Each rotor of an energy kite has its own inverter, mounted in the wall of the motor's nacelle. This part closes that opening and cools the inverter. Sixteen a year.

Datum: the centre of the opening, with y along the airflow.

- Heat: about 100 W. The rotor's wash runs along y at 20 m/s or more; allow 45 W/m²K.
- The nacelle's seat is 86 × 156 mm, with pilot holes for 2.9 mm screws on a 75 × 134 rectangle.
- Inside, a power module of 34 × 60 mm lies flat against the part, centred at y = 10, with M3 screws 68 mm apart along y and a 2 mm flange.
- A circuit board stands on M3 posts on a 48 × 114 rectangle.
- A cover of 62 × 128 mm is bonded round both and must stay dry inside.
- Rain and dust; low mass.

100 W at 45 W/m²K needs area in the airstream. Twelve fins, 16 mm high and 154 mm long, give 12 × 2 × 0.016 × 0.154 = 0.059 m², so the metal runs about 38 K above the air. The fins lie along the flow. They are 2 mm thick at 6 mm pitch, and the 4 mm gaps let a cutter through.

The base is 84 × 154 × 4 mm, just inside the nacelle's seat. Its flat underside takes the module and the cover's bond. An M3 × 6 screw through the module's flange fills the 4 mm of thread. Every thread comes out in a gap between fins, so it can be tapped right through; threadlocker then seals it against rain. The outer screws pass 3.4 mm holes beside the fins.

It is milled from 6061-T6 and anodised black. For sixteen a year an extrusion die would cost more than the milling.

The part in build123d (millimetres):

```python
"""Heat sink."""

import math
from build123d import *

CLEAR = {3: 3.4, 4: 4.5, 5: 5.5, 6: 6.6, 8: 9, 10: 11, 12: 13.5, 16: 17.5, 20: 22, 24: 26}  # screw clearance holes


def ring(circle, count, first=0):
    """Points on a bolt circle."""
    return [(circle / 2 * math.cos(a := math.radians(first + 360 * k / count)), circle / 2 * math.sin(a)) for k in range(count)]


def grid(dx, dy, x=0, y=0):
    """Four points on a rectangle about x, y."""
    return [(x + i * dx / 2, y + j * dy / 2) for i in (-1, 1) for j in (-1, 1)]


def about(at, points):
    return [(at[0] + x, at[1] + y) for x, y in points]


SINK = (84, 154, 4)
FIN_COUNT = 12
FIN_PITCH = 6
FIN_T = 2
FIN_H = 16
SINK_BOLTS = grid(75, 134)
INVERTER_BOLTS = grid(48, 114)
MODULE_Y = -10
MODULE_BOLTS = ring(68, 2, 90)
CUT = Mode.SUBTRACT
Z = Vector(0, 0, 1)


def slab(x0, x1, y0, y1, z0, z1, mode=Mode.ADD):
    add(Solid.make_box(abs(x1 - x0), abs(y1 - y0), abs(z1 - z0), Plane((min(x0, x1), min(y0, y1), min(z0, z1)))), mode=mode)


def rod(d, length, *starts, along=Z, mode=Mode.ADD):
    """Cylinders from the given points; (x, y) lies on z = 0."""
    add([Solid.make_cylinder(d / 2, length, Plane(Vector(s), z_dir=along)) for s in starts or [(0, 0, 0)]], mode=mode)


def drill(d, depth, *starts, along=Z):
    rod(d, depth, *starts, along=along, mode=CUT)


w, length, t = SINK
with BuildPart() as part:
    slab(-w / 2, w / 2, -length / 2, length / 2, 0, t)
    with BuildSketch(Plane.XY.offset(t)):
        with GridLocations(FIN_PITCH, 0, FIN_COUNT, 1):
            Rectangle(FIN_T, length)
    extrude(amount=FIN_H)
    drill(CLEAR[3], t, *SINK_BOLTS)
    drill(3, t, *INVERTER_BOLTS, *about((0, -MODULE_Y), MODULE_BOLTS))

result = part.part
```
